Under a treatment head floats a plastic touch ring that stops the machine when it meets a patient. Toward the gantry the ring is open. This part closes the gap and passes on any touch.

Datum: the head's axis, at the height of the switch clips; y points to the gantry, z up.

- Ring: two sockets at x = ±292, y = 135, z = 28, opening toward +y; Ø12.1, 25 deep.
- Switch posts: two clips for a 12 mm round bar at x = ±190, y = 200, z = 0. The bar runs level there, swept 15° so that its middle lies further back.
- Stay above z = -10 and within y = 260.
- A push of 100 N midway between the clips must not leave it bent.
- No sharp edges; wiped with disinfectant. 300 a year.

Clips and sockets both ask for 12 mm round, so one bent tube does the whole job. Stainless 304 stands up to disinfectant, and a 1 mm wall keeps the weight on the switches low.

A push of 100 N midway over the 380 mm between clips gives 100 × 380 / 4 = 9,500 N mm. On a section modulus of 88 mm³ that is 108 MPa, about half of yield.

The ends run straight for 25 mm in the sockets. A bend of radius 24, twice the diameter, turns each side inward and down by 28; one of radius 40 levels it out. The clips then sit on straight lengths at 15°. Between them a wide arc of radius 600 joins the sides, and its centre line reaches y = 230. The lowest point is z = -6.

CAD program (CadQuery, mm):

```python
"""Touch hoop."""

from math import radians, tan
import cadquery as cq

TOUCH_Z = 446
TOUCH_T = 16
TOUCH_POSTS = (380, 400)
TOUCH_HORN_Y = 135
HOOP_D, HOOP_WALL, HOOP_Z, HOOP_X, HOOP_KNEE_X, HOOP_SWEEP, HOOP_SOCKET = 12, 1, 426, 292, 215, 15, 25
HOOP_BENDS = (24, 40, 600, 40, 24)
POST_X, POST_Y = (v / 2 for v in TOUCH_POSTS)
HOOP_RISE = TOUCH_Z + TOUCH_T / 2 - HOOP_Z
HOOP_HALF = [(HOOP_X, TOUCH_HORN_Y - HOOP_SOCKET, HOOP_RISE), (HOOP_X, TOUCH_HORN_Y + 16, HOOP_RISE),
             *((x, POST_Y + (POST_X - x) * tan(radians(HOOP_SWEEP)), 0) for x in (HOOP_KNEE_X, 0))]
HOOP_PATH = HOOP_HALF + [(-x, y, z) for x, y, z in HOOP_HALF[-2::-1]]

knees = [cq.Vector(*v) for v in HOOP_PATH]
edges = []
last = knees[0]
for a, b, c, r in zip(knees, knees[1:], knees[2:], HOOP_BENDS):
    coming, going = (b - a).normalized(), (c - b).normalized()
    leg = r * tan(coming.getAngle(going) / 2)
    start, end = b - coming * leg, b + going * leg
    edges.append(cq.Edge.makeLine(last, start))
    edges.append(cq.Edge.makeTangentArc(start, coming, end))
    last = end
edges.append(cq.Edge.makeLine(last, knees[-1]))
path = cq.Wire.assembleEdges(edges)

result = (
    cq.Workplane(cq.Plane(origin=knees[0], xDir=(1, 0, 0), normal=knees[1] - knees[0]))
    .circle(HOOP_D / 2)
    .circle(HOOP_D / 2 - HOOP_WALL)
    .sweep(path, transition="transformed")
)
```
